The upper contact of an outdoor fuse cutout is a copper-alloy leaf, pressed down by a coil spring. A cover must hold the spring's upper end and keep rain and ice off the contact.

Distances count outward from the insulator's axis, heights from the leaf's top face, on which the cover lies.

- Bolts: two M8 carriage bolts from above, 181 and 205 mm out, with heads 20 mm across and square 8 mm necks. Their nuts are tightened from below, where nobody can hold the heads.
- Spring: 303 mm out, 23.5 mm outside and 28 mm long when fitted. It pushes up with about 110 N. A 10 mm rivet in the cover centres it.
- Under the cover: the leaf, 40 mm wide, and the steel arm below it, 44 mm wide.
- Sprung jaws work from 48 mm below the datum.
- Decades outdoors without care.
- Yearly need: 2,400.

The cover is a cantilever: the spring lifts it 98 mm beyond the nearer bolt, and 110 N there makes 10.8 N·m. A flat strip, 50 x 2 mm, has only 27 mm³ beside the bolt hole. It would see about 395 MPa, and 304 stainless yields near 215.

Two folded sides solve this. As a channel 20 mm high, the same sheet has about 400 mm³ and sees 27 MPa. The sides also keep driven rain off the upper part of the spring. They end 12 mm above the contact, which only the leaf covers there, so rain driven nearly level still reaches it. They stand 46 mm apart inside, 1 mm clear of the arm on each side.

As drawn, the cover therefore fails to keep rain and ice off the contact. The channel must be 36 mm high, not 20: its sides then end 4 mm below the contact and 14 mm above the jaws, and a deep socket still reaches the nuts from below. The front has to stay open for the fuse to swing out, so rain driven in from there will still wet the contact.

Bolt holes are 9 mm squares. They catch the bolts' necks, so the nuts can be tightened from below. A round 10.2 mm hole takes the spring's rivet.

The hood is 155 mm long. It starts 5 mm behind the rear bolt's head and ends 6 mm beyond the coil. The sides' lower corners are rounded at 10 mm.

Stainless sheet needs no coating that could chip. It is laser-cut and folded twice, with inside radii of one thickness, so no die has to be bought.

The part in build123d (millimetres):

```python
"""Hood. Heights count from the arm's underside, 14 mm below the leaf's top face.

A copper strap, 4 mm thick, lies between the arm and the leaf.
"""

from build123d import *

RIVET_PLAY = 0.2
TUBE_X = 303
ARM_T = 8
STRAP_T = 4
HOOD_X, HOOD_L, HOOD_W, HOOD_H, HOOD_T, HOOD_CORNER = 166, 155, 50, 20, 2, 10
HOOD_BOLTS, NECK_HOLE = (181, 205), 9  # square, for the neck of DIN 603 M8
LEAF_T = 2
SEAT_RIVET = 10
HOOD_TOP = ARM_T + STRAP_T + LEAF_T + HOOD_T
DOWN = (Align.CENTER, Align.CENTER, Align.MAX)


def channel_path(width, web_z, edge_z):
    return [(-width / 2, edge_z), (-width / 2, web_z), (width / 2, web_z), (width / 2, edge_z)]


HOOD_PATH = channel_path(HOOD_W - HOOD_T, HOOD_TOP - HOOD_T / 2, HOOD_TOP - HOOD_H)


def strip(path, thick, width, radii, plane=Plane.XZ):
    """Sheet bent along a centre line, with one inside radius for each corner."""
    with BuildPart() as sheet:
        with BuildSketch(plane):
            with BuildLine():
                FilletPolyline(path, radius=[r + thick / 2 for r in radii])
            trace(line_width=thick)
        extrude(amount=width / 2, both=True)
    return sheet.part


with BuildPart() as hood:
    add(strip(HOOD_PATH, HOOD_T, HOOD_L, [HOOD_T] * 2, Plane.YZ.offset(HOOD_X + HOOD_L / 2)))
    fillet(hood.edges().filter_by(Axis.Y).group_by(Axis.Z)[0], HOOD_CORNER)
    with Locations([(x, 0, HOOD_TOP) for x in HOOD_BOLTS]):
        Box(NECK_HOLE, NECK_HOLE, HOOD_T, align=DOWN, mode=Mode.SUBTRACT)
    with Locations((TUBE_X, 0, HOOD_TOP)):
        Hole((SEAT_RIVET + RIVET_PLAY) / 2)

result = hood.part
```
